- Protects the gas side of a moulded rubber diaphragm from solvent vapour in a vacuum pump.
- Lies on the flat top of the diaphragm and is bonded to it while the rubber cures.
- Flexes with it: ±2.5 mm at the centre, 2,700 times a minute.
- A plastic lip clamps the diaphragm between about 61 and 62.6 mm diameter. A raised rubber bead starts at 65 mm.
- The driving stud comes from below and doesn't pass through.
- Needed: 6,000 a year.

PTFE resists practically every laboratory solvent, and as a thin film it bends with the rubber. I take skived film 0.2 mm thick, etched on one side because plain PTFE won't bond.

The shape is a full disc with no hole, so vapour has no way through the middle. At 65 mm it runs under the whole clamping lip and ends where the rubber bead begins. The gas is thus sealed on the film itself, and the bead behind it stays free of film.

A laser cuts the discs from sheet under extraction. It needs no tool and leaves no burr on so soft a film.

The part in CadQuery (millimetres):

```python
"""Diaphragm facing. Etched PTFE film on the gas side of a working diaphragm.

z = 0 is the middle of the diaphragm's clamped edge, 2 mm thick with the film; the film's upper face, at z = 1, is the diaphragm's top.
"""

import cadquery as cq

web_t = 2
bead_r = (32.5, 33.7)
facing_t = 0.2

facing_d = 2 * bead_r[0]
z = web_t / 2 - facing_t

result = cq.Workplane("XY", origin=(0, 0, z)).circle(facing_d / 2).extrude(facing_t)
```
